A lantern's preheating torch burns a mist of tank air and kerosene; this part meters the kerosene, about 0.046 g/s at 2 bar. It screws into the foot of the torch body, and heights are from that foot's face. The body has an M6x0.75 thread, 6.5 mm deep, and a 5.3 mm bore that goes on to 9.5 mm; air enters that bore from the side at 8.5 mm, through a 0.5 mm hole, and must pick up the fuel there. The mist leaves the top of the body through a 0.25 mm jet, which takes nearly all of the 2 bar. Below hangs a fuel pipe, 5 mm outside, 3 mm bore, permanently joined to this part. Both must come out together for cleaning, and pass through a threaded hole with 10.9 mm clear. It works in the tank, in kerosene and its vapour. Order size: 20,000 a year.

Fuel and air have to meet at the air hole, so a slim nose carries the fuel up there. It is 3.5 mm in diameter and ends 7 mm above the foot, 1.5 mm below the air hole's centre. The 0.9 mm space round it lets it enter the bore freely.

The metering port is 0.4 mm wide. A drill that fine shouldn't go deep, so the port is only 2.5 mm long and a 2.5 mm bore feeds it from below.

Under the 5 mm of thread is a hexagon, 8 mm across flats and 7 mm long. A spanner fits it, and its corners, about 9.2 mm, pass the 10.9 mm hole. Its foot has a socket, 5.1 mm wide and 4 mm deep, in which the pipe is soft soldered.

All of it can be turned from hexagon bar in brass C360, which drills cleanly and stands kerosene.

The part in CadQuery (millimetres):

```python
"""Fuel nozzle. Meters the fuel, and unscrews with its pipe for cleaning. The face of the torch body's foot is at Z = 63."""

from math import cos, pi
import cadquery as cq

M6 = (6, 0.75)
SEAM = 0.1  # play on the diameter of a soldered or riveted seat
TUBE_D = 5
TORCH_FOOT = 63
FUEL_PORT = 0.4
FUEL_PORT_Z = (67.5, 70)
FUEL_NOZZLE_AF = 8
FUEL_NOZZLE_Z = 56
TORCH_LAP = 4


def turn(*steps):
    """A solid of revolution through (diameter, height) points."""
    points = [(0, steps[0][1]), *((d / 2, z) for d, z in steps), (0, steps[-1][1])]
    return cq.Workplane("XZ").polyline(points).close().revolve(360, (0, 0), (0, 1))


def hexagon(af, z0, z1):
    """A length of hexagon bar with chamfered corners."""
    corners = af / cos(pi / 6) + 0.1
    bar = cq.Workplane("XY", origin=(0, 0, z0)).polygon(6, af / cos(pi / 6)).extrude(z1 - z0)
    return bar.intersect(
        turn((af - 0.4, z0), (corners, z0 + 0.07 * af), (corners, z1 - 0.07 * af), (af - 0.4, z1))
    )


def shank(size, tip, end):
    """A male thread, chamfered at its tip and relieved at its shoulder."""
    d, pitch = size
    root, relief = d - 1.4 * pitch, 1.3
    return turn((root, end), (root, end + relief), (d, end + relief), (d, tip - 0.7 * pitch), (root, tip))


part = (
    hexagon(FUEL_NOZZLE_AF, FUEL_NOZZLE_Z, TORCH_FOOT)
    .union(shank(M6, TORCH_FOOT + 5, TORCH_FOOT))
    .union(cq.Workplane("XY", origin=(0, 0, TORCH_FOOT)).circle(3.5 / 2).extrude(FUEL_PORT_Z[1] - TORCH_FOOT))
)

result = (
    part
    .faces("<Z").workplane(origin=(0, 0, 0)).hole(TUBE_D + SEAM, TORCH_LAP)
    .faces("<Z").workplane(origin=(0, 0, 0)).hole(2.5, FUEL_PORT_Z[0] - FUEL_NOZZLE_Z)
    .faces("<Z").workplane(origin=(0, 0, 0)).hole(FUEL_PORT)
)
```
